At the bottom of a pallet stacker's mast, something must join the two legs and carry the foot of the lift cylinder.

Take the bulkhead's rear face, the truck's middle and the floor as datum. The legs' inner faces are 200 mm to each side, and their undersides are 20 high. The cylinder stands 76 behind the bulkhead, on the middle, with its foot at height 55. It is 60 across and has an M12 thread, 26 deep, in its end. It presses down with 30 kN, or 34 kN at the relief valve's limit.

A height encoder stands at the same level on four M4 screws, 38 and 122 behind the bulkhead and 104 and 176 to the far side. When lowered, the fork bars come to 146 behind the bulkhead.

We make 200 trucks a year, one piece in each.

The cylinder's push sets the thickness. Treated as a beam on the two legs alone, the plate sees 34 kN x 400 / 4 = 3.4 kN m. At 25 mm thick, with the countersunk hole taken off its 140 mm width, that is about 290 MPa against 345 for S355 of this thickness. Its seam to the bulkhead and its fixed ends lower this further.

It is 400 mm wide, to fill the gap between the legs, and stops 6 mm short of the fork bars. Its underside is 30 mm above the floor, higher than the legs.

The cylinder's M12 screw comes from below with its head sunk flush, so nothing catches on the floor. The encoder's threads are blind, 10 mm deep. The plate is laser-cut, then countersunk and tapped.

The model, in build123d:

```python
"""Floor plate. Ties the legs, and carries the cylinder's foot.

The bulkhead's rear face is at x = 180, and the forks point to -x. The plate is drawn with its underside at z = 0, which is 30 above the floor.
"""

import math
from build123d import *

SIDES = (-1, 1)  # near, far
BODY_HALF = 400
PANEL_T = 6
CHARGE_AT = (285, 255)
VENT_AT = (278, 795)
FAN_AT = (278, 865)
INLET_AT = (400, 560)
BULKHEAD_X, BULKHEAD_T = 180, 10
INSIDE_X, INSIDE_HALF = BULKHEAD_X + BULKHEAD_T, BODY_HALF - PANEL_T
FLOOR_Z, FLOOR_T, FLOOR_REAR = 30, 25, 40
TRACK = 250
LEG_W = 100
FLOOR_TOP = FLOOR_Z + FLOOR_T
MAST_LEAD = (-178, 995)
ENCODER_Y = 140
TIE_TOP = 970
DUCT_FRONT = 167
SWITCH_Y = 190
SWITCH_BODY = (30, 20, 36)
FLAG_TOP = 165
LIFT = 1510
LIFT_OVERRUN = 6
FORK_TOP = 90
CARRIAGE_X = 15
CARRIAGE_T = 15
CARRIAGE_BACK = CARRIAGE_X + CARRIAGE_T
RAM_X = 104
WIRE_X = 62
PLATE_GAP = 20
PLATE_T = 6
PLATE_FACE = INSIDE_X + PLATE_GAP + PLATE_T
POWER_ROW = 880
CONTROL_ROW = 1145
EAR = 14
CUT = Mode.SUBTRACT
UP, DOWN, NOSE, FORKS, FAR, NEAR = (0, 0, 1), (0, 0, -1), (1, 0, 0), (-1, 0, 0), (0, 1, 0), (0, -1, 0)
PITCH = {3: 0.5, 4: 0.7, 5: 0.8, 6: 1, 8: 1.25, 10: 1.5, 12: 1.75, 16: 2}
CORE = {3: 2.5, 4: 3.3, 5: 4.2, 6: 5, 8: 6.8, 10: 8.5, 12: 10.2, 16: 14}
PASS = {3: 3.4, 4: 4.5, 5: 5.5, 6: 6.6, 8: 9, 10: 11, 12: 13.5, 16: 17.5}


def tan(degrees):
    return math.tan(math.radians(degrees))


def on(origin, normal, x_dir=None):
    """A plane at origin that looks along normal."""
    return Plane(origin, x_dir or (FAR if abs(normal[0]) > 0.99 else Vector(NOSE) - Vector(normal) * normal[0]), normal)


def block(x0, x1, y0, y1, z0, z1, radius=0, mode=Mode.ADD):
    with BuildSketch(Plane.XY.offset(z0)) as outline:
        with Locations(((x0 + x1) / 2, (y0 + y1) / 2)):
            RectangleRounded(x1 - x0, y1 - y0, radius) if radius else Rectangle(x1 - x0, y1 - y0)
    extrude(outline.sketch, z1 - z0, mode=mode)


def turned(profile, plane=Plane.XY, mode=Mode.ADD):
    """Revolves an outline of (radius, height) about the plane's normal."""
    with BuildSketch(Plane(plane.origin, plane.x_dir, -plane.y_dir)) as section:
        Polygon(*profile, align=None)
    revolve(section.sketch, Axis(plane.origin, plane.z_dir), mode=mode)


def tapped(d, depth, planes):
    """Blind threads into the faces that the planes lie on, drilled three pitches deeper."""
    r, drilled = CORE[d] / 2, depth + math.ceil(3 * PITCH[d])
    for plane in planes:
        turned([(0, 0), (d / 2, 0), (d / 2, -depth), (r, -depth), (r, -drilled), (0, -drilled - r * tan(31))], plane, CUT)


def countersunk(d, thickness, planes, sunk=0):
    """Through holes for ISO 10642 screws, whose heads lie flush or by sunk under the face."""
    r, head = PASS[d] / 2, 1.12 * d + sunk
    for plane in planes:
        turned([(0, 0), (head, 0), (r, r - head), (r, -thickness), (0, -thickness)], plane, CUT)


SWITCH_Z = FLAG_TOP + LIFT - LIFT_OVERRUN


def on_plate(y, z):
    return on((PLATE_FACE, y, z), NOSE)


SAFETY_SOCKETS = (("first channel", "second channel", "supply", "net"), ("height", "forks", "scanner", "reset"), ("near stop", "bumper", "far stop", "contactor"),
                  ("speed", "speed out", "angle", "inlet"), ("pump off", "traction off", "steering off", "coil"))
UNITS = {
    "Pump controller": (on_plate(-240, POWER_ROW), (110, 130, 50), {"motor plus": (-35, 45), "motor minus": (15, 45), "plus": (-15, -45), "minus": (35, -45), "can": (40, 5), "key": (-38, 5), "off": (0, 5)}),
    "Minus bar": (on_plate(-165, POWER_ROW), (30, 150, 25), {"battery": (0, 60), "pump": (0, 30), "charge": (0, 0), "steering": (0, -30), "traction": (0, -60)}),
    "Traction controller": (on_plate(-70, POWER_ROW), (150, 150, 65), {"plus": (50, 55), "minus": (-55, 10), "u": (-25, -55), "v": (15, -55), "w": (55, -55), "can": (-20, 55), "encoder": (30, 0), "can out": (-55, 55), "key": (-20, 0), "off": (5, 25)}),
    "Drive fuses": (on_plate(24, POWER_ROW), (32, 150, 40), {"in": (0, -60), "traction": (0, -10), "pump": (0, 45)}),
    "Main contactor": (on_plate(75, POWER_ROW), (64, 100, 65), {"in": (16, -34), "out": (-16, 34), "steering": (16, 34), "coil": (-16, -34), "mirror": (0, 0)}),
    "Charge contactor": (on((PLATE_FACE, 60, 1015), NOSE, UP), (56, 90, 45), {"in": (0, -30), "out": (0, 30), "coil": (14, 0)}),
    "Main fuse": (on_plate(160, POWER_ROW), (44, 110, 40), {"in": (0, -38), "out": (8, 38), "control": (-10, 0), "charge": (10, 0)}),
    "Steering fuse": (on_plate(198, POWER_ROW), (22, 70, 30), {"in": (0, -22), "out": (0, 22)}),
    "Steering drive": (on_plate(255, POWER_ROW), (84, 130, 40), {"plus": (22, 45), "minus": (-22, -8), "can": (-22, 45), "motor": (-22, -45), "encoder": (22, -45), "angle": (22, 5), "key": (0, 25), "off": (0, -25)}),
    "Computer": (on_plate(-220, CONTROL_ROW), (190, 130, 55), {"supply": (-70, -45), "net": (-35, -45), "can": (0, -45), "board": (35, -45), "screen": (-20, 20), "antenna": (70, -10), "battery": (70, -45), "pendant": (-70, 0), "height": (35, 0)}),
    "Safety controller": (on_plate(130, CONTROL_ROW), (96, 130, 65), {name: (24 * k - 36, 52 - 26 * i) for i, row in enumerate(SAFETY_SOCKETS) for k, name in enumerate(row)}),
    "Ethernet switch": (on_plate(212, CONTROL_ROW), (50, 110, 60), {"supply": (12, 38), "computer": (-12, -38), "lidar": (-12, 0), "scanner": (12, -20), "safety": (12, 12)}),
    "Converter": (on_plate(288, CONTROL_ROW), (66, 100, 35), {"in": (-18, -34), "computer": (18, -34), "safety": (18, 34), "switch": (18, 0), "board": (-18, 10), "minus": (-18, 36)}),
    "Charging block": (on((CHARGE_AT[0], BODY_HALF, CHARGE_AT[1]), FAR, UP), (76, 150, 20), {}),
    "Charging socket": (on((INLET_AT[0], INSIDE_HALF, INLET_AT[1]), NEAR), (36, 70, 60), {"plus": (-9, 22), "pilot": (9, 0), "minus": (9, -22)}),
    "Height encoder": (on((100, ENCODER_Y, FLOOR_TOP), UP), (100, 56, 80), {"wire": (WIRE_X - 100, 0)}),
    "Mast socket": (on((158, MAST_LEAD[0], TIE_TOP), UP), (28, 36, 44), {}),
    "Junction box": (on((CARRIAGE_BACK, -140, 425), NOSE, UP), (64, 70, 44), {}),
    "Pallet sensor": (on((CARRIAGE_X, 0, FORK_TOP + 25), FORKS, UP), (50, 40, 24), {"lens": (-6, 0)}),
    "Lift switch": (on((DUCT_FRONT, SWITCH_Y, SWITCH_Z), FORKS, UP), SWITCH_BODY, {}),
    "Sounder": (on((VENT_AT[0], -INSIDE_HALF, VENT_AT[1]), FAR), (118, 96, 24), {"lead": (30, 0)}),
    "Fan": (on((FAN_AT[0], INSIDE_HALF, FAN_AT[1]), NEAR), (118, 96, 24), {"lead": (50, 38)}),
}


def ears(name):
    """A unit's screw holes, in its own plane."""
    w, h, _ = UNITS[name][1]
    return [(x, s * (h / 2 + EAR / 2 + 1)) for s in SIDES for x in ((-w / 2 + 8, w / 2 - 8) if w > 70 else (0,))]


def fixings(name, lift=0):
    """Planes on the face that carries a unit, one at each screw."""
    plane = UNITS[name][0]
    return [on(plane.from_local_coords(p) + Vector(0, 0, lift), tuple(plane.z_dir)) for p in ears(name)]


with BuildPart() as part:
    block(FLOOR_REAR, BULKHEAD_X, LEG_W / 2 - TRACK, TRACK - LEG_W / 2, 0, FLOOR_T)
    countersunk(12, FLOOR_T, [on((RAM_X, 0, 0), DOWN)])
    tapped(4, 10, [on((p.origin.X, p.origin.Y, FLOOR_T), UP) for p in fixings("Height encoder")])

result = part.part
```
